This is the front panel of a 2U cable organizer. It carries four steel cord rings and fixes them to a 19-inch rack. The datum is the middle of its front face.

- Rack: 482.6 ±0.4 mm wide, at most 88.1 mm high. M6 screws at x = ±232.55, z = ±38.1 mm, with 11 mm washers that need metal above and below the shank. The posts leave 450 mm clear and can sit 2 mm off sideways. The panel's ends bear flat on them.
- Rings: flat backs, 16 mm wide and 76 mm high, centred at x = ±69 and ±207 mm, z = 0, and spot welded to the front face before coating.
- Between the rings, cords with 15 mm boots pass to the rear without damage to their jackets.
- Load: 10 N down on every ring, or a 30 N knock on one, 69 mm in front of the face.
- At most 0.55 kg. Indoor use, unheated storage, no rust.
- 3,000 a year, without dedicated dies.

The mass limit picks the gauge: 1.5 mm DC01 comes to about 0.45 kg, where 2 mm would reach 0.60. Flat, that sheet is limp, so a lip is folded rearward along the top and bottom edges, 7 mm deep from the front face. The lips are 444 mm long to pass between the posts, which leaves the ears flat.

The blank is laser cut and bent on a press brake. At each lip end a round-ended relief, 4 mm deep, reaches past the bend's 3 mm outside radius.

Slots of 13 by 7 mm take up the posts' error and leave the washer about 2 mm of metal above and below. Three windows, 100 by 27 mm, fit between the ring seats and pass the boots. Their edges are brushed to 0.3 mm for the jackets.

Powder, 80 microns thick, keeps off rust. The bare height of 87.8 mm becomes 87.96 mm with it, inside the 88.1.

The part in FreeCAD (millimetres):

```python
"""Panel. Origin: the middle of the front face."""

import FreeCAD as App
import Part
from FreeCAD import Vector

SHEET = 1.5  # gauge
BEND_R = 1.5  # inside, nominal
BEND_OUT = BEND_R + SHEET
PANEL_W = 482.6
PANEL_H = 87.8  # bare: the coat brings it to 88, under the standard's 88.1
SLOT_PITCH_X = 465.1
SLOT_PITCH_Z = 76.2
SLOT_L = 13  # ear slots for M6 rack screws
SLOT_W = 7
EAR_R = 2
LIP_L = 444  # passes the 450 between the rack's posts
LIP_DEPTH = 7  # from the front face
LIP_R = 1  # corners broken for the hand
RELIEF_W = 2
RELIEF_DEPTH = 4
WINDOW_COUNT = 3
WINDOW_L = 100
WINDOW_W = 27
WINDOW_PITCH = 140
WINDOW_EDGE_R = 0.3  # deburred for the cords
TOL = 0.01  # for picking edges by position


def make_slot(x, z, length, width):
    """Round-ended slot along X, through the sheet; length is overall."""
    r = width / 2
    dx = length / 2 - r
    a = Vector(x - dx, 0, z - r)
    b = Vector(x + dx, 0, z - r)
    c = Vector(x + dx, 0, z + r)
    d = Vector(x - dx, 0, z + r)
    wire = Part.Wire([
        Part.LineSegment(a, b).toShape(),
        Part.Arc(b, Vector(x + length / 2, 0, z), c).toShape(),
        Part.LineSegment(c, d).toShape(),
        Part.Arc(d, Vector(x - length / 2, 0, z), a).toShape(),
    ])
    return Part.Face(wire).extrude(Vector(0, SHEET, 0))


# Channel between the ears, its inside corners sharp
channel_space = Part.makeBox(
    LIP_L, LIP_DEPTH, PANEL_H - 2 * SHEET,
    Vector(-LIP_L / 2, SHEET, -PANEL_H / 2 + SHEET),
)
panel = Part.makeBox(
    LIP_L, LIP_DEPTH, PANEL_H, Vector(-LIP_L / 2, 0, -PANEL_H / 2)
)
bend_edges = [
    e for e in panel.Edges
    if e.CenterOfMass.y < TOL and abs(e.CenterOfMass.z) > PANEL_H / 2 - TOL
]
panel = panel.makeFillet(BEND_OUT, bend_edges).cut(channel_space)
lip_corners = [
    e for e in panel.Edges
    if e.CenterOfMass.y > LIP_DEPTH - TOL
    and abs(e.CenterOfMass.x) > LIP_L / 2 - TOL
]
panel = panel.makeFillet(LIP_R, lip_corners)

# Flat ears, with a round-ended relief at each end of each lip
ear_x = LIP_L / 2
relief_x = ear_x + RELIEF_W
relief_z = PANEL_H / 2 - RELIEF_DEPTH + RELIEF_W / 2  # centre of the round end
outline = Part.makePolygon([
    Vector(relief_x, 0, relief_z),
    Vector(relief_x, 0, PANEL_H / 2),
    Vector(PANEL_W / 2, 0, PANEL_H / 2),
    Vector(PANEL_W / 2, 0, -PANEL_H / 2),
    Vector(relief_x, 0, -PANEL_H / 2),
    Vector(relief_x, 0, -relief_z),
])
lower_relief = Part.Arc(
    Vector(relief_x, 0, -relief_z),
    Vector(ear_x + RELIEF_W / 2, 0, -relief_z + RELIEF_W / 2),
    Vector(ear_x, 0, -relief_z),
).toShape()
inner_side = Part.LineSegment(
    Vector(ear_x, 0, -relief_z), Vector(ear_x, 0, relief_z)
).toShape()
upper_relief = Part.Arc(
    Vector(ear_x, 0, relief_z),
    Vector(ear_x + RELIEF_W / 2, 0, relief_z - RELIEF_W / 2),
    Vector(relief_x, 0, relief_z),
).toShape()
ear_wire = Part.Wire(outline.Edges + [lower_relief, inner_side, upper_relief])
ear = Part.Face(ear_wire).extrude(Vector(0, SHEET, 0))
ear_corners = [
    e for e in ear.Edges
    if abs(e.CenterOfMass.y - SHEET / 2) < TOL
    and abs(e.CenterOfMass.z) > PANEL_H / 2 - TOL
]
ear = ear.makeFillet(EAR_R, ear_corners)
other_ear = ear.mirror(Vector(0, 0, 0), Vector(1, 0, 0))
panel = panel.multiFuse([ear, other_ear]).removeSplitter()

# Rack slots
rack_slots = [
    make_slot(x, z, SLOT_L, SLOT_W)
    for x in (-SLOT_PITCH_X / 2, SLOT_PITCH_X / 2)
    for z in (-SLOT_PITCH_Z / 2, SLOT_PITCH_Z / 2)
]
panel = panel.cut(Part.makeCompound(rack_slots))

# Cable windows, their edges broken on both faces
windows = [
    make_slot((i - (WINDOW_COUNT - 1) / 2) * WINDOW_PITCH, 0, WINDOW_L, WINDOW_W)
    for i in range(WINDOW_COUNT)
]
window_span = WINDOW_COUNT * WINDOW_PITCH
panel = panel.cut(Part.makeCompound(windows))
window_edges = [
    e for e in panel.Edges
    if abs(e.CenterOfMass.x) < window_span / 2
    and abs(e.CenterOfMass.z) < WINDOW_W
    and abs(e.CenterOfMass.y - SHEET / 2) > TOL
]
panel = panel.makeFillet(WINDOW_EDGE_R, window_edges)

result = panel
Part.show(result)
```
